Outer shell for a left prosthetic foot, 6,000 a year. It should look like a natural foot, fit a size 25 shoe (250 mm at most) and hold the foot firmly, yet let a prosthetist push it in by hand, toe first, and pull it out again.

Datum: the shin axis, level with the ball's sole; the axis is upright on a 10 mm shoe heel. The foot's sole plate ends 159 mm ahead, where it is 3 mm thick with its underside 12 mm up, and 49 mm behind, where its top is 33.5 mm up. The toe presses down with 1,200 N, centred 139 mm ahead. A heel pad, 26 mm wide, lands with up to 1,200 N about 30 mm behind, 11 mm up. The upper body's tail reaches 47 mm behind, 51 to 65 mm up. It swings about a point 52.5 mm ahead, 32.4 mm up: 6° down, 2° up, 6° in sideways tilt and 2° in twist. A springy column, up to 17.8 mm thick, hangs under the tail 37.6 mm behind, with its foot in a cup in the plate; a hex key enters from below and passes up through both to the heel screw. A separate cap closes the ankle opening and must snap in.

The shell must stretch over the foot and spring back, so it is TPU with a nominal wall of 2.4 mm. Injection moulding forms the skin with toes and nails. The hollow is wider than the ankle opening, so its core is a last in three parts that come out one after the other.

Inside, four ribs 7 mm wide rise to the plate's toe, with a 45° ramp that guides it in. From 149 mm ahead they close round the tip, with about 0.3 mm of play at the sides and 0.4 mm above. They carry 1,200 N at about 1.6 MPa.

Four narrower ribs support the heel pad. Four more, with ramps, snap 2 mm over the plate's heel. A ledge lies above the tail. An 8 mm hole in the sole lets the key in. At the ankle, a rim reaches 5 mm inward from the outer skin, which leaves about 2.5 mm past the wall at the sides for the cap to catch under.

CAD program (build123d, mm):

```python
"""Footshell. x runs from toe to heel, z is up.

The origin is the shell's own: the foot's datum lies at FITTED_AT, with the shin axis leaning FITTED_TILT degrees toward the toes.
"""

import math
from bisect import bisect
from functools import cache
from itertools import accumulate
from build123d import *

LEAN = 6
FOOT_DROP, SHELL_DROP = 8, 9.7
PLATE_OUTLINE = [(-159.2, 0), (-157.3, 6.3), (-150, 14.2), (-133, 21.5), (-112, 23.8), (-96, 22.8), (-81, 20.2), (-68, 18.3), (-54, 17.8),
                 (-40, 18.6), (-22, 20.5), (-8, 21.1), (10, 20), (23, 18), (39, 14.8), (46.5, 9.8), (48.8, 0)]  # x, half width at 28 mm up; below that the plate's sides lean in by 3 degrees, 0.7 mm at the toe
PLATE_TOP = [(-175, 15.7), (-160, 15.5), (-145, 15.5), (-130, 15.9), (-110, 17.2), (-96, 18.9), (-82, 21.6), (-70, 25), (-60, 28.1), (-46, 31.4), (-30, 33), (-12, 33.5)]
PLATE_BOTTOM = [(-175, 12.9), (-150, 12), (-136, 11.2), (-110, 10.1), (-96, 9.7), (-82, 9.9), (-70, 11.4), (-58, 14.1), (-43, 17.8), (-22, 22.5), (-2, 25), (18, 25.6)]
DECK_Z, SOLE_Z, PLATE_END = PLATE_TOP[-1][1], PLATE_BOTTOM[-1][1], 65  # both faces run level into the heel
SET_X = 37.6
SHELL_PROFILES = [
    [(46, 1.5), (49, 3, 15.5), (55.5, 3, 19.5), (60, 3, 30), (58.5, 3, 40), (55.5, 2.5, 49), (52, 2, 59), (48, 2, 70), (44.5, 2, 80), (42, 3)],  # back of the heel
    [(39, 16), (43, 20, 15), (48, 23.5, 19), (50.5, 26, 29), (49, 24.5, 40), (46.5, 22, 49.5), (43.5, 19.5, 59.5), (40.5, 18, 70.5), (38, 16.5, 80.5), (36.5, 16)],  # inner heel
    [(17.5, 20), (18, 24, 12.5), (20.5, 30, 16.5), (22, 33, 26), (21.5, 32, 38), (20.5, 30, 48), (19, 29, 58.5), (18.5, 28, 69.5), (18, 28, 80), (18.5, 28)],
    [(-9.5, 12), (-10.5, 21, 9.5), (-11.5, 31, 14.5), (-11.5, 36.5, 24.5), (-10.5, 37, 36), (-9.5, 37, 47), (-9, 37, 58), (-7, 37, 69), (-4.5, 37.5, 80), (-2, 38.5)],  # inner ankle
    [(-40.5, 9.5), (-43, 20, 6), (-45, 31, 12), (-46.5, 38.5, 21.5), (-44, 39, 33), (-40, 38, 45), (-35.5, 36.5, 56), (-30.5, 35.5, 68.5), (-25.5, 35.5, 79.5), (-20.5, 35.5)],  # arch
    [(-69, 18), (-75, 28, 2.5), (-79, 37, 7), (-81, 41, 16.5), (-78, 39.5, 27.5), (-70.5, 36, 40), (-60.5, 33, 53), (-51, 30.5, 67), (-43, 29, 78.5), (-35.5, 28.5)],
    [(-89.5, 26.5), (-104, 33, -0.5), (-112, 41, 3), (-116.5, 44.5, 12.5), (-112, 41, 24), (-98.5, 35, 36), (-83.5, 29, 48.5), (-69, 25.5, 64), (-55.5, 23, 78), (-46, 21.5)],  # inner ball
    [(-98.5, 25), (-127.5, 31, -1), (-146, 37, 4), (-152.5, 41.5, 13), (-147, 37, 23), (-124.5, 32, 33), (-101.5, 25, 44), (-81, 20.5, 60.5), (-65, 18, 76.5), (-52.5, 16.5)],
    [(-102, 21), (-143, 26, -1), (-177, 32.5, 5.5), (-186, 37.5, 17), (-177, 31, 22.5), (-147.5, 27.5, 29), (-117, 22, 38.5), (-89.5, 16.5, 57), (-70.5, 13.5, 74.5), (-57.5, 12)],  # side of the big toe
    [(-103.5, 15.5), (-148, 18.5, -1), (-188.5, 21, 4.5), (-194.5, 23, 16), (-185, 20.5, 25), (-156, 20.5, 27.5), (-126, 18.5, 35), (-94, 13.5, 54.5), (-73.5, 9.5, 73.5), (-60.5, 7.5)],  # big toe
    [(-104, 8), (-148.5, 10, -1), (-186.5, 9.5, 3.5), (-191, 8.5, 13.5), (-182, 8.5, 23), (-157, 10, 26), (-131.5, 13, 32), (-97.5, 8.5, 53), (-75.5, 5, 72.5), (-62.5, 3)],  # first cleft
    [(-104, -1), (-147.5, -3.5, -1), (-185.5, -6, 2), (-189.5, -6.5, 10.5), (-182, -6, 20.5), (-155.5, -4, 24), (-130.5, -3.5, 28), (-99, -1, 50.5), (-76, -0.5, 72), (-63, -1.5)],  # second cleft
    [(-103.5, -9), (-143, -15, -1), (-177, -17.5, 2), (-181, -18.5, 10.5), (-172.5, -17, 19.5), (-152.5, -16.5, 21.5), (-129.5, -17, 23.5), (-98, -10.5, 46), (-75, -6.5, 70.5), (-62, -5.5)],  # third cleft
    [(-103, -17.5), (-136.5, -25.5, -1), (-163, -29.5, 2), (-165.5, -30.5, 10.5), (-156.5, -28.5, 18.5), (-144.5, -28, 19), (-125.5, -28, 20.5), (-94.5, -19, 41.5), (-72.5, -13.5, 68), (-60, -10)],  # fourth cleft
    [(-100.5, -25.5), (-126.5, -33, -1), (-146.5, -38.5, 2.5), (-151, -41, 9), (-144.5, -38, 16), (-132.5, -36, 18), (-113, -34, 22), (-86, -25, 41), (-66.5, -19.5, 67), (-54, -16.5)],  # little toe
    [(-93.5, -30), (-108, -37.5, -0.5), (-115.5, -44, 1.5), (-118, -47, 8.5), (-115, -44, 15), (-107, -40.5, 20), (-93.5, -36, 27.5), (-73, -29, 44), (-57.5, -25, 67.5), (-45.5, -22.5)],  # outer ball
    [(-73, -26.5), (-79, -33.5, 2), (-81.5, -41.5, 5), (-82.5, -44.5, 12), (-80.5, -42.5, 19), (-76, -40, 27), (-67, -36.5, 36), (-54.5, -32.5, 50), (-43, -29.5, 69.5), (-32, -29.5)],
    [(-42.5, -15.5), (-45, -18.5, 6), (-46, -27.5, 12), (-45.5, -34.5, 19.5), (-44.5, -36, 27), (-41.5, -36, 34.5), (-36.5, -35.5, 44.5), (-29, -34, 56.5), (-21, -34, 73), (-14.5, -35)],  # outer ankle
    [(-9.5, -16.5), (-10.5, -17.5, 9.5), (-9, -24, 14), (-7.5, -31, 23), (-6.5, -32.5, 32), (-4.5, -32, 41), (-2.5, -31, 51), (-0.5, -30.5, 62), (0.5, -30, 76), (2, -30)],
    [(18, -18.5), (19, -19, 12.5), (21.5, -23.5, 16.5), (24.5, -28, 26), (24.5, -27, 36), (23.5, -25, 45), (22.5, -23, 55.5), (21.5, -21, 66.5), (20.5, -20, 78.5), (19.5, -18.5)],
    [(38.5, -13), (40.5, -13, 14.5), (45.5, -16, 19.5), (49.5, -18, 29.5), (48, -17, 39), (46, -15.5, 48), (43.5, -14, 58.5), (40, -12.5, 69.5), (37.5, -11, 80.5), (35, -10)],  # outer heel
]
COLLAR_TOP, SHELL_WALL = 90, 2.4  # wall
CLEFTS = [(10, 1, 0.55, 1.1), (11, 0.5, 0.55, 1), (12, 0.45, 0.55, 1), (13, 0.45, 0.55, 1)]  # profile, reach into the toe on each side, depth factor
CLEFT_DEPTH = [(0, 0), (0, 0), (4, 1.5), (7, 0), (3, -4), (0, -3), (0, 0), (0, 0), (0, 0), (0, 0)]  # back and up, at each point of a profile
CLEFT_END = 6.2
SWELLS = [((-138, 28, 31), 13, (0, 0, 1.5)), ((-161, 27, 27), 12, (0, 0, -1.2)), ((-176, 27, 24), 10, (0, 0.3, 1.5)), ((-119, 24, 37), 9, (0, 0, -0.6)),
          ((-100, -33, 28), 15, (0, -0.9, 0.9)), ((-68, -27, 50), 17, (0, -0.9, 0.6))]  # knuckles and muscles: middle, radius, lift
NAILS = [((-180.8, 19, 21.6), 17, 19, 22), ((-184, -1.2, 16), 11.5, 8.8, 42), ((-179.8, -12.2, 15), 11.5, 8, 45),
         ((-170, -22.8, 13.6), 9.5, 6.2, 45), ((-155.8, -33.6, 12.6), 8, 5.2, 45)]  # middle, length, width, slope
NAIL_SINK = (0.1, 0, -0.9)
SEAM_Z, SEAM_TILT = 10.2, 3.5  # the mould's seam round the toes falls toward the little toe
SEAM_H, SEAM_PROUD, SEAM_SPAN = 0.7, 0.25, (7, 14.5)  # it shows between these profiles
TOE_ROOM = [(0, 0), (0, 0), (7, 0.4), (9, -0.5), (6, -2.6), (0, -1.8), (0, 0), (0, 0), (0, 0), (0, 0)]  # the hollow keeps clear of the clefts
FITTED_AT, FITTED_TILT = (-10, 2, 6.2), 2
HEEL_SEAT, HEEL_SEAT_X, HEEL_SEAT_PITCH, HEEL_SEAT_RIBS = (26, 4.8), 28, 6.4, 4  # ribs that carry the heel pad
CLASP_T, CLASP_X, CLASP_Y, CLASP_NOSE, CLASP_PLAY = 3.6, 31, 9, 2, 0.4  # ribs that hold the plate at the heel
BED_RIBS, BED_RIB_T, BED_PITCH, BED_BASE_Z = 4, 7, 9, 5  # broad ribs on a raised floor carry the plate's toe
BED_END_X, BED_RAMP = -125, 45  # they reach from the tip to the top of a ramp
TOE_LIP_X, TOE_LIP_FLARE = -149, 35  # from here on they close round the toe, behind a flared mouth
SOLE_HOLE_D = 8  # lets the hex key reach the heel screw with the shell on
HEEL_LEDGE = ((41, 3, 79.5), 17, 3)  # lies over the foot's tail, clear of its stroke: middle, radius, half height
COLLAR_RIM = 5
FOOT = Pos(0, 0, -FOOT_DROP) * Rot(0, LEAN, 0)
FITTED = Pos(FITTED_AT) * Rot(0, -FITTED_TILT, 0)
SEAM_PLACE = Pos(0, 0, SEAM_Z) * Rot(SEAM_TILT, 0, 0)


def tan(degrees):
    return math.tan(math.radians(degrees))


def floor_z(x, drop):
    return drop / math.cos(math.radians(LEAN)) + x * tan(LEAN)


def blend(points, t, closed=False):
    """The point at t on the smooth curve (cubic B-spline) that these control points steer; an open one reaches its end points."""
    if closed:
        k = math.floor(t)
        four = [points[(k + i) % len(points)] for i in (-1, 0, 1, 2)]
    else:
        k = min(int(t), len(points) - 2)
        before, after = ([2 * a - b for a, b in zip(points[i], points[j])] for i, j in ((0, 1), (-1, -2)))
        four = [before, *points, after][k:k + 4]
    f = t - k
    weights = ((1 - f) ** 3, 3 * f ** 3 - 6 * f * f + 4, -3 * f ** 3 + 3 * f * f + 3 * f + 1, f ** 3)
    return tuple(sum(w * v for w, v in zip(weights, column)) / 6 for column in zip(*four))


def even_steps(points_at, end, count):
    """Places from 0 to end between which the points travel equally far: a loft through uneven sections bulges."""
    places = [end * k / 300 for k in range(301)]
    fine = [points_at(t) for t in places]
    run = [0, *accumulate(sum(map(math.dist, a, b)) for a, b in zip(fine, fine[1:]))]
    inner = [(bisect(run, s) - 1, s) for s in (run[-1] * k / count for k in range(1, count))]
    return [0, *(places[i] + places[1] * (s - run[i]) / (run[i + 1] - run[i]) for i, s in inner), end]


def both_sides(half):
    """A whole outline, counterclockwise from its rear end, from its half."""
    return [*half[::-1], *((x, -y) for x, y in half[1:-1])]


def ring(points, z, grow=0.0, flanks=0.0):
    """A closed outline at height z through counterclockwise points, moved outward by grow, and by flanks at the sides only."""
    flat = [Vector(x, y, z) for x, y in points]
    sides = [b - a for a, b in zip(flat, flat[1:] + flat[:1])]
    out = [(a.normalized() * b.length + b.normalized() * a.length).cross(Vector(0, 0, 1)).normalized() for a, b in zip(sides[-1:] + sides, sides)]
    along = [sum(s.length for s in sides[:k]) for k in range(len(sides) + 1)]
    moved = [p + n * (grow + flanks * n.Y ** 2) for p, n in zip(flat, out)]
    return Wire([Edge.make_spline(moved + moved[:1], tangents=[Vector(0, 0, 1).cross(out[0])] * 2, parameters=along, scale=False)])


def walled(points, *levels):
    """A solid on that outline, with straight walls between levels (z, grow, flanks)."""
    return Solid.make_loft([ring(points, *level) for level in levels], ruled=True)


def bordered(points, grow):
    """A face that reaches by grow beyond an open counterclockwise curve through the points, and is closed by a straight line."""
    ways = [(b - p).normalized() + (p - a).normalized() for a, p, b in zip(points, points[1:], points[2:])]
    moved = [p + way.cross(Vector(0, 0, 1)).normalized() * grow for p, way in zip(points[1:], ways)]
    return Face(Wire([Edge.make_spline(moved), Edge.make_line(moved[-1], moved[0])]))


def slab(profile, lift=0.0):
    """All that lies under a face of the plate, lifted so far."""
    points = [(x, z + lift) for x, z in profile]
    with BuildLine(Plane.XZ) as side:
        Spline(points, tangents=[Vector(*points[1]) - Vector(*points[0]), (1, 0)])
        Polyline(points[-1], (PLATE_END, points[-1][1]), (PLATE_END, -20), (points[0][0], -20), points[0])
    return Solid.make_loft([Pos(0, y, 0) * side.wire() for y in (-40, 40)], ruled=True)


SHELL_NET = [[(*p[0], floor_z(p[0][0], SHELL_DROP)), *p[1:-1], (*p[-1], COLLAR_TOP)] for p in SHELL_PROFILES]
SHELL_LEVELS = len(SHELL_NET[0]) - 1


def cleft_share(u):
    """How much of a cleft's depth the skin has at u (counted in profiles): the toes round off into each cleft."""
    share = 0
    for at, inner, outer, factor in CLEFTS:
        away = (math.hypot(u - at, 0.025) - 0.025) / (inner if u < at else outer)
        if away < 1:
            share += factor * (1 - math.sqrt(1 - 0.94 * (1 - away) ** 2.2)) / (1 - math.sqrt(0.06))
    return share


def shell_section(net, v, stations, toes):
    """The points of one closed section of the shell, at v along its profiles."""
    controls = [blend(profile, v) for profile in net]
    back, up = blend(CLEFT_DEPTH, v)
    fade = min(max(CLEFT_END - v, 0), 1)
    cleft = (back, 0, up * fade * fade * (3 - 2 * fade)) if toes else (0, 0, 0)
    between = min(v, SHELL_LEVELS - v, 1)  # footprint and collar stay flat
    points = []
    for u in stations:
        p = blend(controls, u, closed=True)
        moves = [(cleft, cleft_share(u)), *((lift, between * math.exp(-(math.dist(p, at) / r) ** 2)) for at, r, lift in SWELLS)]
        points.append(tuple(p[i] + sum(move[i] * share for move, share in moves) for i in range(3)))
    return points


def shell_loft(net, stations, toes):
    section = lambda v: shell_section(net, v, stations, toes)
    rings = [Edge.make_spline(section(v), periodic=True, parameters=[*stations, len(net)]) for v in even_steps(section, SHELL_LEVELS, 60)]
    return Solid.make_loft([Wire([edge]) for edge in rings])


SMOOTH_STATIONS = [k / 2 for k in range(2 * len(SHELL_NET))]
TOE_STATIONS = sorted({*SMOOTH_STATIONS, CLEFTS[0][0] - 0.75, CLEFTS[-1][0] + 0.75, *(c[0] + way * d for c in CLEFTS for way in (1, -1) for d in (0.03, 0.08, 0.17, 0.32))})


def toe_seam():
    """The fine ridge that the mould's parting leaves round the toes."""
    points = []
    for u in (u for u in TOE_STATIONS if SEAM_SPAN[0] - 0.5 <= u <= SEAM_SPAN[1] + 0.25):
        profile = [Plane(SEAM_PLACE).to_local_coords(Vector(shell_section(SHELL_NET, k / 20, [u], True)[0])) for k in range(20, 90)]
        low, high = next((a, b) for a, b in zip(profile, profile[1:]) if b.Z > 0)
        points.append(low + (high - low) * (low.Z / (low.Z - high.Z)))
    with BuildPart() as seam:
        extrude(bordered(points, SEAM_PROUD), SEAM_H / 2, both=True)
    return seam.part


@cache
def shell_outside():
    """The skin with its five toes, their sunken nails and the seam."""
    skin = shell_loft(SHELL_NET, TOE_STATIONS, True)
    with BuildPart() as nails:
        for middle, length, width, slope in NAILS:
            bed = Plane(Pos(middle) * Rot(0, -slope, 0))
            for height, grow in ((-0.3 * width, -0.15 * width), (0.3 * width, 0.1 * width)):
                with BuildSketch(bed.offset(height)):
                    Ellipse(length / 2 + grow, width / 2 + grow)
            loft()
        add(Pos(NAIL_SINK) * skin, mode=Mode.SUBTRACT)
    with BuildPart() as outside:
        add(skin)
        add(nails.part, mode=Mode.SUBTRACT)
        add(SEAM_PLACE * toe_seam())
    return outside.part


def inner_point(i, k):
    """The control point of the hollow that lies one wall inside point k of profile i."""
    p = lambda di, dk: Vector(SHELL_NET[(i + di) % len(SHELL_NET)][min(max(k + dk, 0), SHELL_LEVELS)])
    along, up = ((b - p(0, 0)).normalized() + (p(0, 0) - a).normalized() if a != p(0, 0) != b else b - a for a, b in ((p(-1, 0), p(1, 0)), (p(0, -1), p(0, 1))))
    inward = up.cross(along).normalized()
    if k == 0:
        return p(0, 0) + Vector(0, 0, SHELL_WALL)
    if k == SHELL_LEVELS:
        lowered = p(0, 0) - up * (SHELL_WALL / up.Z)
        return lowered + Vector(inward.X, inward.Y, 0) * (SHELL_WALL / (inward.X ** 2 + inward.Y ** 2))
    toe = CLEFTS[0][0] - 1 <= i <= CLEFTS[-1][0] + 1
    return p(0, 0) + inward * SHELL_WALL + Vector(TOE_ROOM[k][0], 0, TOE_ROOM[k][1]) * toe


def collar_outline(per_profile=2):
    return [blend([p[-1] for p in SHELL_PROFILES], k / per_profile, closed=True) for k in range(per_profile * len(SHELL_PROFILES))]


def heel_clasp():
    """Four ribs with ramps, and noses that snap over the plate; the rear two pass on either side of the column."""
    catch = DECK_Z + CLASP_PLAY
    with BuildPart() as clasp:
        with BuildSketch(Plane.XY.offset(SOLE_Z - 12)):
            with Locations((SET_X, 0)), GridLocations(0, 2 * CLASP_Y, 1, 2):
                Rectangle(40, CLASP_T, align=(Align.MIN, Align.CENTER))
            with Locations((CLASP_X, 0)):
                Rectangle(CLASP_T, 70)
        extrude(amount=36)
        add(walled(both_sides(PLATE_OUTLINE), (SOLE_Z - 13, 20), (SOLE_Z, 0), (catch, 0), (catch + 0.5, -CLASP_NOSE), (catch + 2.5, -CLASP_NOSE), (catch + 17, 14)), mode=Mode.SUBTRACT)
    return clasp.part


def toe_bed():
    """The plate's toe slides up a ramp into a pocket of its own shape, which takes the load of toe-off at 1.6 MPa and holds it in front, at both sides and from above."""
    front, low, middle, high = -200, -8, 13, 30
    width, ramp_x, mouth_x = (BED_RIBS - 1) * BED_PITCH + BED_RIB_T, BED_END_X - 2, TOE_LIP_X - 4
    with BuildPart() as pocket:
        add(walled(both_sides(PLATE_OUTLINE), (low, -CLASP_PLAY), (high, -CLASP_PLAY)))
        with BuildSketch(Plane((TOE_LIP_X, 0, low))):
            Rectangle(50, width + 4, align=(Align.MIN, Align.CENTER))
        extrude(amount=high - low)
        add(slab(PLATE_TOP, CLASP_PLAY), mode=Mode.INTERSECT)
        add(slab(PLATE_BOTTOM), mode=Mode.SUBTRACT)
    with BuildPart() as bed:
        with BuildSketch(Plane.XZ):
            Polygon((front, low), (ramp_x + (middle - low) / tan(BED_RAMP), low), (ramp_x, middle), (mouth_x, middle),
                    (mouth_x + (high - middle) / tan(TOE_LIP_FLARE), high), (front, high), align=None)
        extrude(amount=width / 2, both=True)
        with BuildSketch(Plane((TOE_LIP_X, 0, BED_BASE_Z))):
            with GridLocations(0, BED_PITCH, 1, BED_RIBS - 1):
                Rectangle(120, BED_PITCH - BED_RIB_T)
        extrude(amount=high, mode=Mode.SUBTRACT)
        add(pocket.part, mode=Mode.SUBTRACT)
    return bed.part


@cache
def shell_last():
    """The hollow, with its neck through the collar's rim."""
    net = [[tuple(inner_point(i, k)) for k in range(SHELL_LEVELS + 1)] for i in range(len(SHELL_NET))]
    middle, reach, half = HEEL_LEDGE
    with BuildPart() as last:
        add(shell_loft(net, SMOOTH_STATIONS, False))
        add(walled(collar_outline(), (COLLAR_TOP - SHELL_WALL - 1, -COLLAR_RIM), (COLLAR_TOP + 20, 0.3 - COLLAR_RIM)))
        with Locations(middle):
            Torus(reach - half, half, mode=Mode.SUBTRACT)
            Cylinder(reach - half, 1.8 * half, mode=Mode.SUBTRACT)
        with BuildSketch(Plane(FITTED * FOOT.inverse())):
            with Locations((HEEL_SEAT_X, 0)), GridLocations(0, HEEL_SEAT_PITCH, 1, HEEL_SEAT_RIBS):
                SlotOverall(*HEEL_SEAT)
        extrude(amount=14, dir=(0, 0, -1), mode=Mode.SUBTRACT)
        add(FITTED * heel_clasp(), mode=Mode.SUBTRACT)
        add(FITTED * toe_bed(), mode=Mode.SUBTRACT)
    return last.part


def sole_hole():
    """In line with the heel screw, through the sole and the heel's seat."""
    with BuildPart() as hole:
        with BuildSketch(Plane((FITTED * Pos(SET_X, 0, -2)).position)):
            Circle(SOLE_HOLE_D / 2)
        extrude(amount=16, taper=1)
    return hole.part


with BuildPart() as shell:
    add(shell_outside())
    add(shell_last(), mode=Mode.SUBTRACT)
    add(sole_hole(), mode=Mode.SUBTRACT)

result = shell.part
```
